Each of a robot's two mop discs hangs on a spindle that is lifted 7.5 mm, or 9 mm while the robot is off the floor, and turns with the disc at 180 rpm. Heights are from the floor with the disc raised. The disc's hexagonal socket, 5.08 mm across flats, runs from 15.9 to 21.5 mm, and an M3 x 6 screw comes up through its 2 mm floor. Above it the spindle slides in a gear's hexagonal bore, 5.25 mm at its narrowest, from 22 to 48.5 mm; other parts carry the torque. At 61.75 mm it carries a 2 mm thick collar, 17.6 mm across, held by another M3 x 6. A crank lifts the collar's edge with up to 7 N. Water drips nearby. The yearly need is 100,000.

Both neighbours already have hexagonal holes, so drawn hexagon bar of 5 mm across flats fits as it comes. It slides in the gear with 0.25 mm to spare and sits closely in the disc. The hexagon also keeps the spindle from turning while the screws are driven. Round bar would need flats milled on it.

The piece is sawn to 45.85 mm, from the socket's floor to the collar's underside. Both ends are drilled 7.5 mm deep and tapped M3 for 5.5 mm, which takes the 4 mm of screw that reaches in. A 5 mm bar leaves 1 mm of steel round the thread.

The crank lifts off centre, at most 7 x 8.8 = 62 N·mm. On this section that is about 5 MPa, so strength decides nothing. Stainless 303 resists the water and taps cleanly.

CAD program (CadQuery, mm):

```python
"""Mop spindle. Hexagon bar, M3 in both ends."""

import cadquery as cq

THIN = 2  # floor of the disc's socket
TAPPED, TAP_DRILLED = 5.5, 7.5  # M3 holes in steel
MOP_LIFT = 7.5
CARRIER_FOOT = 11.5
CARRIER_SEAT = CARRIER_FOOT + 2.4
SPINDLE_FOOT = CARRIER_SEAT + THIN
MOP_SEAT = 46
MOP_HEX = 5
CRANK_H = 9.5
CRANK_PIN_D = 3.5
MOP_STROKE = MOP_LIFT + 1.5  # the crank leaves the collar once the pad is down, and the spring presses
COLLAR_Z = MOP_SEAT + CRANK_H + MOP_STROKE / 2 + CRANK_PIN_D / 2


def tapped(mouth, way):
    """A blind M3 hole with the drill's point."""
    depths = ((0, 0), (1.5, 0), (1.5, TAPPED), (1.25, TAPPED), (1.25, TAP_DRILLED), (0, TAP_DRILLED + 0.75))
    profile = [(r, mouth + way * depth) for r, depth in depths]
    return cq.Workplane("XZ").polyline(profile).close().revolve(360, (0, 0), (0, 1))


spindle = (
    cq.Workplane("XY", origin=(0, 0, SPINDLE_FOOT))
    .transformed(rotate=(0, 0, 30))
    .polygon(6, MOP_HEX, circumscribed=True)
    .extrude(COLLAR_Z - SPINDLE_FOOT)
    .cut(tapped(SPINDLE_FOOT, 1))
    .cut(tapped(COLLAR_Z, -1))
)

result = spindle
```
